Two fans sit side by side in a steel sleeve. At each end of the pair, one part must hold them, seal them and keep their vibration from the steel. Datum: midway between the fans' axes, on their end face, in mm.
- Fans: 40 x 40, axes at x ±20.5, bore 38.2, with 3.5 holes on a 32 square through flanges 4 thick.
- Sleeve inside: 84.7 x 43.5, with small bend radii in its corners.
- A flat steel plate lies 2.2 beyond the fans' end face. Its air openings stay within 18.75 of each axis.
- Cable sleeves of 3.4 run along both upper corners, outside x ±36 and above z 18.2.
- The parts also take up length tolerance and press the fans lightly, with about 50 N.
- Air must not leak back round the fans. It is at most 40 C at the inlet.
- Each module uses two, so 80,000 a year.

Holding, sealing and isolating all point to rubber, so one cap covers the end of both fans. It is flame-retardant chloroprene of 40 Shore A, compression moulded.

A base of 1.3 lies under the fans, and a rim 5 high surrounds them, with a 1 mm web between. Eight tapered pegs, 3.5 wide at the root and 4 long, enter the fans' holes and locate them without screws.

A bead round each bore seals against the steel plate. It is 1.2 high and narrows to a tip of 0.3. Base and bead together are 2.5 in a gap of 2.2, so the bead is squeezed by a quarter. This soft tip, not the base, takes up the tolerance.

The outline clears the sleeve by 0.25, so the cap drops in easily. Eight small round ribs press on the sleeve by 0.15 and centre it. The upper corners are cut away for the cables.

The part in OpenSCAD (millimetres):

```openscad
// Fan mount. The fans bear on z = 0 and lie toward +z; up, the brief's z, is +y here.

$fn = 96;

WIDTH = 88;
HEIGHT = 45;
T = 0.76; // sheet, and the inside radius of its bends
PLAY = 0.15; // a side, between sheets that nest
OUTER = WIDTH / 2;
INNER = WIDTH / 2 - 2 * T - PLAY;
MID = HEIGHT / 2;
ROOM_H = HEIGHT - 2 * T;
FAN = 40;
FAN_HOLES = 32;
FAN_HOLE = 3.5;
FAN_BORE = 38.2;
FAN_X = 20.5;
FAN_FLANGE = 4;
FANS = [[-FAN_X, 0], [FAN_X, 0]];
// flame-retardant rubber of 40 Shore A
MOUNT_T = 1.3;
MOUNT_RIM = 5;
MOUNT_PLAY = 0.25;
BEAD_H = 1.2;
BEAD_W = 1;
BEAD_TIP = 0.3;
// ribs centre the mount near the sleeve's bends
RIB_D = 1.6;
RIB_X = 32;
RIB_Y = 13;
RIB_SQUEEZE = 0.15;
LEAD_WAY = [36, 18.2];

bore = FAN_BORE / 2;
sunk = RIB_D / 2 - RIB_SQUEEZE;
eps = 0.01;

module rounded_rect(size, r) {
    offset(r = r)
        square([size[0] - 2 * r, size[1] - 2 * r], center = true);
}

module outline() {
    rounded_rect([2 * (INNER - MOUNT_PLAY), ROOM_H - 2 * MOUNT_PLAY], 1);
    for (p = [[RIB_X, ROOM_H / 2 - sunk], [INNER - sunk, RIB_Y]], sx = [-1, 1], sy = [-1, 1])
        translate([sx * p[0], sy * p[1]])
            circle(d = RIB_D);
}

module lead_ways() {
    for (s = [-1, 1])
        translate([s * (LEAD_WAY[0] + OUTER) / 2, (LEAD_WAY[1] + MID) / 2, (MOUNT_RIM - MOUNT_T) / 2])
            cube([OUTER - LEAD_WAY[0], MID - LEAD_WAY[1], MOUNT_T + MOUNT_RIM + 2 * eps], center = true);
}

module pocket() {
    linear_extrude(MOUNT_RIM + eps)
        rounded_rect([FAN, FAN], 1);
}

// the bore, which widens inside the bead
module bore_way() {
    tip = bore + (BEAD_W - BEAD_TIP) / 2;
    rotate_extrude($fn = 192)
        polygon([
            [0, -MOUNT_T - BEAD_H - eps],
            [tip, -MOUNT_T - BEAD_H - eps],
            [tip, -MOUNT_T - BEAD_H],
            [bore, -MOUNT_T],
            [bore, eps],
            [0, eps]
        ]);
}

module pins() {
    for (x = [-1, 1], y = [-1, 1])
        translate([x * FAN_HOLES / 2, y * FAN_HOLES / 2, -eps])
            cylinder(h = FAN_FLANGE + eps, r1 = FAN_HOLE / 2, r2 = FAN_HOLE / 2 - 0.2);
}

// the bead's outside; bore_way() opens it
module bead() {
    rotate_extrude($fn = 192)
        polygon([
            [0, -MOUNT_T - BEAD_H],
            [bore + (BEAD_W + BEAD_TIP) / 2, -MOUNT_T - BEAD_H],
            [bore + BEAD_W, -MOUNT_T],
            [bore + BEAD_W, -MOUNT_T + eps],
            [0, -MOUNT_T + eps]
        ]);
}

// a rubber cap over one end of both fans
module mount() {
    difference() {
        union() {
            translate([0, 0, -MOUNT_T])
                linear_extrude(MOUNT_T + MOUNT_RIM)
                    outline();
            for (p = FANS)
                translate(p)
                    bead();
        }
        lead_ways();
        for (p = FANS)
            translate(p) {
                pocket();
                bore_way();
            }
    }
    for (p = FANS)
        translate(p)
            pins();
}

mount();
```
